A disc between the roll drive of a robot's elbow and the forearm that it turns. It passes on load and angle. Datum: the end of the drive's output ring, z = 0, with +Z toward the forearm.
- Drive: output ring 26.98 across, eight M2.5 threads on a 22.5 circle, at 15° to each side of X and Y. A 2 mm dowel at (4.95, -4.95) stands 2 proud. The fixed rim round the ring, 45 across, is at z = -2 and mustn't be touched.
- Forearm: a 27 recess with its floor at z = 4, and a rim, 45 across, at z = 2.5. It has a hole for a 2 mm dowel at (-4.95, 4.95). The same eight screws pass through both parts.
- Wires with plugs need a 9 mm hole in the middle.
- Load: 4 N m of bending, 11 N m of twist at peak.
- 300 a year; the rim is visible.

Both faces are centred on one axis, so I turn the disc from 6061-T6 and drill the pattern.

Below, a 27 recess, 1.5 deep, drops over the output ring and leaves 0.5 to the fixed rim. Above, a 26.98 nose fills the forearm's recess. If nose and rim both touched the forearm, the result would depend on tolerances. So I keep the rim 0.3 short, and the forearm bears on the nose alone, right over the screws. Between ring and forearm there are 4 mm of solid metal.

The bending puts 4 × 4 / (8 × 0.0225) = 89 N on the worst screw. At about 1,500 N of preload and a friction of 0.12, the joint holds 8 × 1,500 × 0.12 × 0.01125 = 16 N m against the 11 of twist. The dowels therefore only set the angle. The drive's dowel gets a 2.1 hole, and the forearm's is bonded into one of 2.03.

The part in OpenSCAD (millimetres):

```openscad
// Forearm flange. Here z counts from the elbow's own axis, J3: the brief's z = 0 lies at z = 64. X, Y and the way up are the brief's.

$fn = 96;
eps = 0.01;

J4_SEAM = 62;  // from the J3 axis; the J6 seam lies as far from the J5 axis
SEAM = 0.5;  // running gap between two links
CLEAR = 2.9;
DOWEL_D = 2;  // clocks a part that a pilot centres
DOWEL_HOLE = 2.1;
PILOT_PLAY = 0.02;  // off a spigot in its H7 bore
RETAIN_PLAY = 0.03;  // on the hole for a pin or tube that is set in retaining compound
LEAD_IN = 0.3;

OUT_PROUD = 2;  // the output ring stands out of the seam, and is the pilot of the next link
WIRE_HOLE = 9;  // in the floor of a link; the bus plugs pass it

RING = 27;
OUT_PCD = 22.5;
OUT_WAYS = [for (k = [0:3], side = [-15, 15]) 90 * k + side];
DOWEL_PCD = 14;
ELBOW_D = 45;

FLANGE_THICK = 4;
FLANGE_RELIEF = 0.3;
FLANGE_TOP = J4_SEAM + SEAM + FLANGE_THICK;
FLANGE_BACK = J4_SEAM + SEAM;

recess = J4_SEAM + OUT_PROUD;
rim = FLANGE_TOP - FLANGE_RELIEF;
top = J4_SEAM + FLANGE_THICK + OUT_PROUD;
nose = RING - PILOT_PLAY;

// The half section to revolve about z.
module section() {
    polygon([
        // from the wire hole over the pilot recess to the rim: the side that sits on a module's output
        [WIRE_HOLE / 2, recess],
        [RING / 2, recess],
        [RING / 2, FLANGE_BACK + LEAD_IN],
        [RING / 2 + LEAD_IN, FLANGE_BACK],
        [ELBOW_D / 2 - LEAD_IN, FLANGE_BACK],
        [ELBOW_D / 2, FLANGE_BACK + LEAD_IN],
        [ELBOW_D / 2, rim - LEAD_IN],
        [ELBOW_D / 2 - LEAD_IN, rim],
        // the nose that centres the forearm
        [nose / 2, rim],
        [nose / 2, top - LEAD_IN],
        [nose / 2 - LEAD_IN, top],
        [WIRE_HOLE / 2 + LEAD_IN, top],
        [WIRE_HOLE / 2, top - LEAD_IN]
    ]);
}

// Holes along z, at the given angles on a bolt circle.
module holes(pcd, ways, d) {
    for (a = ways)
        rotate([0, 0, a])
            translate([pcd / 2, 0, J4_SEAM])
                cylinder(d = d, h = top - J4_SEAM + eps);
}

difference() {
    rotate_extrude() section();
    holes(OUT_PCD, OUT_WAYS, CLEAR);
    holes(DOWEL_PCD, [-45], DOWEL_HOLE);
    holes(DOWEL_PCD, [135], DOWEL_D + RETAIN_PLAY);  // the forearm's dowel lies opposite the output's
}
```
